Two of these carry a static eliminator bar on a machine frame, one at each end, and let the user aim it. Yearly need: 12,000.

Datum: the tilt axis, where it meets the bar's flat end bracket.
- The bracket has two M4 threads: one on the axis, one 12 mm from it toward the frame. Screws with 9 mm washers clamp the foot against it.
- The bar must turn at least 40° each way, at any angle between.
- The bracket's corners sweep a radius of 21 mm and must clear the frame.
- The frame takes M5 screws, and their spacing along the bar varies by several millimetres.
- Room: 58 mm outward from the bracket, 35 mm wide, axis at most 40 mm above the frame.
- Shock across the bar: 1.1 N m about the axis. Shock along it: 25 N, bending the foot by 0.8 N m at the frame, falling evenly to nothing 31 mm above it.
- Clean room, alcohol wipes.

An L of 2 mm stainless 304 does the job in one piece, blanked and then bent, with no paint to shed.

The axis stands 28 mm above the frame, which leaves 7 mm under the sweeping corners. A 4.5 mm hole takes the pivot screw. An arc slot of 12 mm radius takes the clamp screw and allows 45° each way. With 2 kN in that screw and friction of 0.15, the joint holds 2,000 x 0.15 x 12 mm = 3.6 N m against 1.1.

At worst, some 18 mm above the frame, the slot leaves about 9 mm of the 29.5 mm width, and 0.33 N m gives about 55 MPa. The sole's 18.5 mm beside its slots sees 65 MPa, against a yield of about 200.

The sole reaches 30 mm outward, so its screws stay accessible. Two slots of 22 x 5.5 mm run along the bar to take up the spacing. They begin 0.5 mm from the bend and are pierced after forming, or they would distort.

The part in CadQuery (millimetres):

```python
"""Foot. Origin on the pivot."""

import math

import cadquery as cq

SHEET = 2
PLATE_R = 3
M4_CLEAR = 4.5
CLAMP_R = 12
FOOT_W, FOOT_TOP, FOOT_DROP, FOOT_OUT, BEND_R = 29.5, 8, 28, 30, 2
SLOT_L, SLOT_W, SLOT_PITCH, SLOT_OUT = 22, 5.5, 19, 15.5  # for M5 screws
TILT = 45  # arc slot in the foot


def polar(radius, angle):
    return radius * math.cos(math.radians(angle)), radius * math.sin(math.radians(angle))


sole, inner = -FOOT_DROP, SHEET - FOOT_DROP
foot = (
    cq.Workplane("XZ")
    .polyline([(sole, 0), (FOOT_TOP, 0), (FOOT_TOP, SHEET), (inner, SHEET), (inner, FOOT_OUT), (sole, FOOT_OUT)])
    .close()
    .extrude(FOOT_W / 2, both=True)
)
foot = foot.edges("|Y").edges(cq.selectors.NearestToPointSelector((inner, 0, SHEET))).fillet(BEND_R)
foot = foot.edges("|Y").edges(cq.selectors.NearestToPointSelector((sole, 0, 0))).fillet(BEND_R + SHEET)
foot = foot.edges("(|Z and >X) or (|X and >Z)").fillet(PLATE_R)

pivot_hole = cq.Workplane("XY").circle(M4_CLEAR / 2).extrude(SHEET)
slot_in, slot_out = CLAMP_R - M4_CLEAR / 2, CLAMP_R + M4_CLEAR / 2
arc_slot = (
    cq.Workplane("XY")
    .moveTo(*polar(slot_in, 180 - TILT))
    .threePointArc((-slot_in, 0), polar(slot_in, 180 + TILT))
    .tangentArcPoint(polar(slot_out, 180 + TILT), relative=False)
    .threePointArc((-slot_out, 0), polar(slot_out, 180 - TILT))
    .tangentArcPoint(polar(slot_in, 180 - TILT), relative=False)
    .close()
    .extrude(SHEET)
)
screw_slots = (
    cq.Workplane("YZ", origin=(sole, 0, 0))
    .pushPoints([(-SLOT_PITCH / 2, SLOT_OUT), (SLOT_PITCH / 2, SLOT_OUT)])
    .slot2D(SLOT_L, SLOT_W, 90)
    .extrude(SHEET)
)

result = foot.cut(pivot_hole).cut(arc_slot).cut(screw_slots)
```
